In the robot's lift, a driven cross shaft has to turn a second one through the same 60°. Your link joins a lever on one shaft to an equal lever on the other; two links work side by side.

Take the front lever's pin as datum. The rear pin is parallel to it and 250 mm away. Both are 20 mm in diameter, hardened and ground, and move together on 60 mm radii. Beside the levers there are 16 mm of free width along the pins, of which the pins' collars take 2.5 mm.

Worst load: 4 kN in compression, at the top of the stroke, with the rack off centre and the robot braking in reverse. The joints can't be greased in service. Dry warehouse, room temperature. We need 400 links a year.

The force is compressive, so buckling comes first. A bar of 22 × 10 mm over 250 mm buckles sideways at about 61 kN, against 4 kN. Plain stress is 4,000 / 220 = 18 MPa.

I cut the link by laser from 10 mm S355, ream both eyes and zinc-plate it. Since nobody will grease the joints, each eye is bored to 23 mm for a pressed-in PTFE bush on the 20 mm pin. Pressure there is about 4,000 / (20 × 11.5) = 17 MPa.

The eyes are 36 mm across, which leaves 6.5 mm of steel round each bush, and run into the bar with 15 mm radii. Chamfers of 0.5 mm lead the bushes in. At 10 mm thick, the link leaves room for bush flanges and collars within the 16 mm.

The model, in FreeCAD:

```python
"""Tie link."""

import math

import FreeCAD as App
import Part
from FreeCAD import Vector

LUG_Y = 125
LINK_T = 10
EYE_R = 18
LINK_BUSH = (20, 23, 11.5, 30)
LEAD_IN = 0.5


def mouths(part, *diameters):
    """The edges at both ends of the bores of these sizes."""
    return [e for e in part.Edges
            if isinstance(e.Curve, Part.Circle) and e.isClosed()
            and any(abs(2 * e.Curve.Radius - d) < 0.1 for d in diameters)]


length = 2 * LUG_Y
thickness = LINK_T
half_width = 22 / 2
neck_r = 15

# Neck fillet at the first eye: its centre, its ends on the bar and on the eye, its middle
centre = Vector(math.sqrt((EYE_R + neck_r) ** 2 - (half_width + neck_r) ** 2), half_width + neck_r, 0)
on_bar = Vector(centre.x, half_width, 0)
on_eye = centre * (EYE_R / (EYE_R + neck_r))
to_middle = (on_bar + on_eye) * 0.5 - centre
middle = centre + to_middle * (neck_r / to_middle.Length)


def near(p, side):
    """The point at the first eye, above (1) or below (-1) the axis."""
    return Vector(p.x, side * p.y, 0)


def far(p, side):
    """The same point at the second eye."""
    return Vector(length - p.x, side * p.y, 0)


outline = Part.Wire([
    Part.LineSegment(near(on_bar, -1), far(on_bar, -1)).toShape(),
    Part.Arc(far(on_bar, -1), far(middle, -1), far(on_eye, -1)).toShape(),
    Part.Arc(far(on_eye, -1), Vector(length + EYE_R, 0, 0), far(on_eye, 1)).toShape(),
    Part.Arc(far(on_eye, 1), far(middle, 1), far(on_bar, 1)).toShape(),
    Part.LineSegment(far(on_bar, 1), near(on_bar, 1)).toShape(),
    Part.Arc(near(on_bar, 1), near(middle, 1), near(on_eye, 1)).toShape(),
    Part.Arc(near(on_eye, 1), Vector(-EYE_R, 0, 0), near(on_eye, -1)).toShape(),
    Part.Arc(near(on_eye, -1), near(middle, -1), near(on_bar, -1)).toShape(),
])
link = Part.Face(outline).extrude(Vector(0, 0, thickness))

for x in (0, length):
    link = link.cut(Part.makeCylinder(LINK_BUSH[1] / 2, thickness + 2, Vector(x, 0, -1)))

result = link.makeChamfer(LEAD_IN, mouths(link, LINK_BUSH[1]))
Part.show(result)
```
